A clamp screw has to press on a ring that loads disc springs, but an M10 nut sits in the way. This part carries the 5.3 kN thrust past it. Take the ring's outer face as datum: the ring is 25.2 mm across, and the nut (16 mm across flats) and its screw end at 8.4 mm. All of it lies in a 25.5 mm bore. A retaining nut with a 12.5 mm hole closes the bore from 11.88 to 16.88 mm and must stop the part coming out, while the clamp screw's crowned tip, of 53 mm radius, meets it at 17.88 mm. It may move inward by 0.8 mm and must then stop on the screw's end. The surroundings are greased, and 1,500 are needed a year.

A cup straddles the nut: a skirt standing on the ring, a floor, and a nose through the retaining nut. The skirt is 25.2 mm outside and 19.5 mm inside, which clears the nut's 18.5 mm corners by 0.5 mm a side. It carries 5,300 N / 200 mm² = 27 MPa.

The bore is 9.2 mm deep, the nut's 8.4 mm plus the 0.8 mm of travel, so its floor is the stop. That leaves 2.68 mm of floor before the shoulder at 11.88 mm. Shear round the nose is 5,300 / (π x 12 x 2.68) = 52 MPa.

The nose is 12 mm across, with 0.25 mm of play all round. Contact with the crowned tip is severe: a spot of about 1.2 mm radius with a peak near 1,700 MPa. So the cup is turned from C45, hardened to 50 HRC and ground.

The model, in FreeCAD:

```python
"""Push cup. Passes the clamp screw's thrust over the preload nut to the discs."""

import FreeCAD as App
import Part
from FreeCAD import Vector

EDGE = 0.6
BLOCK_X = 20
BORE_DEPTH = 37
SLIDE_D = 25.2
SEAT_H = 3.5
DISC_T = 1.5
DISC_CONE = 0.28
NESTED = 2
PACKS = 4
STACK_H = PACKS * (NESTED * DISC_T + DISC_CONE)
RING_T = 3.5
NUT_T = 8.4
STEM_L = STACK_H + RING_T  # the preload nut is tightened on this shoulder
STEM_END = STEM_L + NUT_T
CUP_BORE, CUP_TRAVEL, CUP_NOSE_D, CUP_PROUD = 19.5, 0.8, 12, 1
RING_NUT_T = 5
STACK_X = BLOCK_X - BORE_DEPTH + SEAT_H
CUP_X = STACK_X + STACK_H + RING_T
TIP_X = BLOCK_X + CUP_PROUD
CUP_L, CUP_SKIRT = TIP_X - CUP_X, BLOCK_X - RING_NUT_T - CUP_X
CUP_DEPTH = STACK_X + STEM_END + CUP_TRAVEL - CUP_X


def rim(shape, z):
    """The outer edge at height z of the round piece that is being built."""
    circles = [e for e in shape.Edges
               if isinstance(e.Curve, Part.Circle) and abs(e.CenterOfMass.z - z) < 1e-4]
    return max(circles, key=lambda e: e.Curve.Radius)


cup = Part.makeCylinder(SLIDE_D / 2, CUP_SKIRT)
cup = cup.fuse(Part.makeCylinder(CUP_NOSE_D / 2, CUP_L)).removeSplitter()
cup = cup.makeChamfer(EDGE, [rim(cup, CUP_L)])
cup = cup.cut(Part.makeCylinder(CUP_BORE / 2, CUP_DEPTH))

result = cup
Part.show(result)
```
